A silicone liner hangs a below-knee prosthesis from the wearer's limb by a steel pin. The pin needs a firm thread in the soft end of the liner. Datum: the liner's outer end, upward into the silicone.

- Pin: M10 x 1.5, 13 mm of stud, with a 14 mm collar that seats 11 mm below the datum.
- The silicone's end is 13 mm thick on the axis. Outside it is 30 mm across at the datum and 54 mm at 4 mm up.
- The liner is moulded round this part.
- Pull: about 100 N in swing; some twist when the pin is tightened.
- Nothing hard may reach the limb.
- Sweat, daily washing.
- 300 a year.

Silicone grips poorly by adhesion alone, so the cap is shaped to be locked in. A flange of 40 mm lies inside the liner's end, its flat top at 7 mm, with 6 mm of silicone left between it and the limb. Eight 5 mm holes on a 30 mm circle let the silicone flow through, and these plugs resist both pull and twist.

The flange thins from 4 mm at the hub to 1.5 mm at its rim. That leaves about 3.8 mm of silicone under the rim, where a 4 mm rim would leave 1.3 mm. It doesn't make the rim soft: in bending, 1.5 mm of aluminium (69,000 MPa x 1.5³) is still over a hundred times as stiff as 13 mm of silicone (about 1 MPa x 13³), so the liner changes abruptly from stiff to soft there.

A 20 mm hub reaches down to the pin's collar at 11 mm below the datum. Its M10 thread is 14.5 mm deep for the 13 mm stud, and the hole is blind, so the pin can't push through.

The load is small, so 6061 aluminium is strong enough and light. The cap is turned, drilled and tapped, then tumbled to take off sharp edges. The thread's hole is 16.8 mm deep and leaves 1.2 mm above it, so its floor is cut flat with an end mill: a common drill's point, 2.5 mm long, would break through the top.

Bare aluminium would corrode in sweat where it touches the steel pin, so the cap is anodised, about 10 µm thick, after tumbling and before it is primed. Half of that coat grows outward, which narrows the thread's pitch diameter by 4 x 5 = 20 µm; a pin cut to the usual 6g is 32 µm under size and still screws in. Thread locker on the pin keeps sweat out of the thread, where tightening may scratch the coat.

The model, in OpenSCAD:

```openscad
// Liner cap. The threaded cap that is anodised, primed and moulded into the liner's end.

$fn = 96;
eps = 0.01;

LOCK_PIN_THREAD = 10;
LOCK_PIN_STUD = 13;
UMBRELLA_D = 40;
UMBRELLA_HUB = 20;
UMBRELLA_Z = [-11, 4, 7];  // from the liner's end: hub's foot, a level 1 mm above the flange's underside at the hub, and flange's top
KEY_HOLE_D = 5;
KEY_HOLE_R = 15;
KEY_HOLES = 8;  // the silicone flows through the flange

// A drilled hole up from the hub's foot, with a flat floor.
module umbrella_hole(d, depth) {
    translate([0, 0, UMBRELLA_Z[0] - eps])
        cylinder(d = d, h = depth + eps);
}

module umbrella_holes() {
    umbrella_hole(8.5, LOCK_PIN_STUD + 3.8);
    umbrella_hole(LOCK_PIN_THREAD, LOCK_PIN_STUD + 1.5);
}

module umbrella_keys() {
    depth = 4.5;
    for (k = [0 : KEY_HOLES - 1])
        rotate(-360 * k / KEY_HOLES)
            translate([0, KEY_HOLE_R, UMBRELLA_Z[2] - depth])
                cylinder(d = KEY_HOLE_D, h = depth + eps);
}

module umbrella_section() {
    foot = UMBRELLA_Z[0];
    under = UMBRELLA_Z[1];
    top = UMBRELLA_Z[2];
    polygon([
        [0, foot],
        [UMBRELLA_HUB / 2 - 1, foot],
        [UMBRELLA_HUB / 2, foot + 1],
        [UMBRELLA_HUB / 2, under - 1],
        [UMBRELLA_D / 2, top - 1.5],
        [UMBRELLA_D / 2, top],
        [0, top]
    ]);
}

module umbrella_body() {
    difference() {
        rotate_extrude() umbrella_section();
        umbrella_keys();
    }
}

difference() {
    umbrella_body();
    umbrella_holes();
}
```
